At the outer end of a robot's climbing flipper, the track belt turns back round this pulley. The belt is T10, 40 mm wide and 4 mm thick, and its inner face wraps at 43.6 mm radius, which is 28 teeth. The pulley turns at up to 180 rpm on a fixed axle between plates 50 mm apart. Two flanged ball bearings, 10 x 22 x 6 mm with flanges 25 x 1.5 mm, have their outer faces 21 mm from the middle; between them and the plates stand fixed collars 26 mm across, each with a boss 13 mm across and 0.5 mm high that meets only the bearing's inner ring. The tip hits concrete first: a fall can put 3 kN on it, and rubber has to take the blow. Grit is always present. The yearly need is eight.

Printed PA12 gives the teeth, side flanges and hollow body in one piece. The flanges stand 41 mm apart for the 40 mm belt. They reach 47 mm radius, 0.6 mm inside the belt's back, so concrete meets rubber first.

Both faces are hollowed out down to a 3 mm web, with six ribs 2.5 mm thick between hub and rim on each side.

The bearing seat is reamed right through the 39 mm hub in one pass, which lines up both bearings. Their flanges rest on the hub's ends. Under 3 kN the seats see 3,000 / (2 x 22 x 4.5) = 15 MPa.

Each end has a recess 27.5 mm across and 3.5 mm deep. The fixed collars' 26 mm rims reach 1.5 mm into it with 0.75 mm all round, and stay 0.5 mm off the bearings' flanges, which makes a narrow, stepped way for grit.

The part in CadQuery (millimetres):

```python
"""Tip pulley."""

import math
import cadquery as cq

SEAT_EDGE = 0.3
PLASTIC_PRESS = 0.08
TIP_TEETH = 28
TIP_R = 43.6
GROOVE_R, GROOVE_DEPTH, GROOVE_FLANK = 2.3, 3.4, 25
BEARINGS = {"F6900": (10, 22, 6, 25, 1.5)}
SEAT = {name: sizes[1] - PLASTIC_PRESS for name, sizes in BEARINGS.items()}
POST_L = 50
TIP_W = 46
TIP_FLANGE_R = 47
TIP_FLANGE_T = 2.5
TIP_COLLAR_D = 26
TIP_COLLAR_L = 4


def polar(r, angle, about=(0, 0)):
    return about[0] + r * math.cos(math.radians(angle)), about[1] + r * math.sin(math.radians(angle))


def belt_groove(radius, width):
    """The groove of a T10 wheel, on +x."""
    root = (radius - GROOVE_DEPTH + GROOVE_R, 0)
    low, high = (polar(GROOVE_R, way * (90 + GROOVE_FLANK), root) for way in (-1, 1))
    low_end, high_end = (polar(6.5, way * GROOVE_FLANK, point) for way, point in ((-1, low), (1, high)))
    return (
        cq.Workplane("XY")
        .moveTo(*high_end)
        .lineTo(*high)
        .threePointArc((root[0] - GROOVE_R, 0), low)
        .lineTo(*low_end)
        .close()
        .extrude(width / 2, both=True)
    )


TIP_HUB = POST_L / 2 - TIP_COLLAR_L - BEARINGS["F6900"][4]

groove = belt_groove(TIP_R, TIP_W).val()
grooves = (
    cq.Workplane("XY")
    .polarArray(0, 0, 360, TIP_TEETH)
    .eachpoint(lambda loc: groove.moved(loc))
    .combine()
)
pulley = cq.Workplane("XY").circle(TIP_R).extrude(TIP_W / 2 - TIP_FLANGE_T, both=True).cut(grooves)

flange = cq.Workplane("XY", origin=(0, 0, TIP_W / 2 - TIP_FLANGE_T)).circle(TIP_FLANGE_R).extrude(TIP_FLANGE_T)
pulley = pulley.union(flange).union(flange.mirror("XY"))

pockets = cq.Workplane("XY", origin=(0, 0, 1.5)).circle(TIP_R - 7).circle(16).extrude(TIP_W / 2 - 1.5)
for angle in (0, 120, 240):
    pockets = pockets.cut(cq.Workplane("XY").box(2 * TIP_R, 2.5, 2 * TIP_W).rotate((0, 0, 0), (0, 0, 1), angle))
pulley = pulley.cut(pockets).cut(pockets.mirror("XY"))

for face in (">Z", "<Z"):  # the collars run in these recesses, and shield the bearings
    pulley = (
        pulley.faces(face)
        .workplane(origin=(0, 0, 0))
        .cboreHole(SEAT["F6900"], TIP_COLLAR_D + 1.5, TIP_W / 2 - TIP_HUB)
    )

# a lead-in on both faces of the seat
pulley = (
    pulley.edges("%CIRCLE")
    .filter(lambda e: abs(e.radius() - SEAT["F6900"] / 2) < 1e-4)
    .chamfer(SEAT_EDGE)
)

result = pulley
```
